- A bright red accent on the outer face of each wheel of a toy car. It carries no drive load, but it gets scraped along walls and skirting boards.
- Datum: the wheel's axis, and the flat seat in the wheel's ABS face.
- Seat: bounded outside by a wall of 28.15 radius, 1.2 high, and inside by the edge of a bowl at about 23.5 radius.
- Three holes right through the seat, 1.8 across, at radius 25.6 and 120° apart. The seat is 2 thick there, with a hollow behind it.
- The same ring must fit left- and right-handed wheels.
- It must not come off in a child's hand.
- Dry use, indoors and outdoors. 400,000 a year.

The ring is there for colour, so I mould it in red ABS. Scratches then show red underneath, and it can be cemented to the ABS wheel.

It is a flat ring of 28 mm outer and 24 mm inner radius, which leaves 0.15 mm to the wall and about 0.5 mm to the bowl. It is 1.5 mm thick, so it stands 0.3 mm proud of the wheel's face. Sixteen dimples, 1.3 mm across and 0.5 mm deep, break up the plain band.

Three pegs on the back, 1.64 mm across and 2.4 mm long, go into the holes with 0.16 mm of play for the cement. The holes go right through the 2 mm seat and the pegs stand out 0.4 mm behind it, so surplus cement is pushed out at the back and doesn't lift the ring. The pegs are evenly spaced on one circle, so turning the ring is enough to fit either hand of wheel. The face and the pegs point opposite ways, so a two-part mould is all it needs.

The part in build123d (millimetres):

```python
"""Red ring."""

import math
from build123d import *

DRAFT = 1
PEG_PLAY = 0.16
RING_OUT = 28
RING_IN = 24
RING_T = 1.5
DIMPLES, DIMPLE_R, DIMPLE_D = 16, 26, 1.3
RING_PEGS, RING_PEG_R, RING_PEG_D, RING_PEG_L = 3, 25.6, 1.8, 2.4
RING_PEG_AT = 42


def tan(angle):
    return math.tan(math.radians(angle))


def flat(points):
    return Face(Wire.make_polygon(points))


def turned(*profile):
    """A solid of revolution about z, from (radius, z) corners."""
    return Solid.revolve(flat([(r, 0, z) for r, z in profile]), 360, Axis.Z)


def peg(d, root, tip, draft=DRAFT):
    """A round boss or core pin along z, d across at its root and drafted toward its tip."""
    return turned((0, root), (d / 2, root), (d / 2 - abs(tip - root) * tan(draft), tip), (0, tip))


with BuildPart() as ring:
    add(turned((RING_IN, 0), (RING_OUT, 0), (RING_OUT - 0.1, RING_T), (RING_IN + 0.1, RING_T)))
    with PolarLocations(DIMPLE_R, DIMPLES):
        add(peg(DIMPLE_D, RING_T, RING_T - 0.5, 20), mode=Mode.SUBTRACT)
    with PolarLocations(RING_PEG_R, RING_PEGS, RING_PEG_AT):
        r = (RING_PEG_D - PEG_PLAY) / 2
        add(turned((0, 0), (r, 0), (r, 0.3 - RING_PEG_L), (r - 0.3, -RING_PEG_L), (0, -RING_PEG_L)))

result = ring.part
```
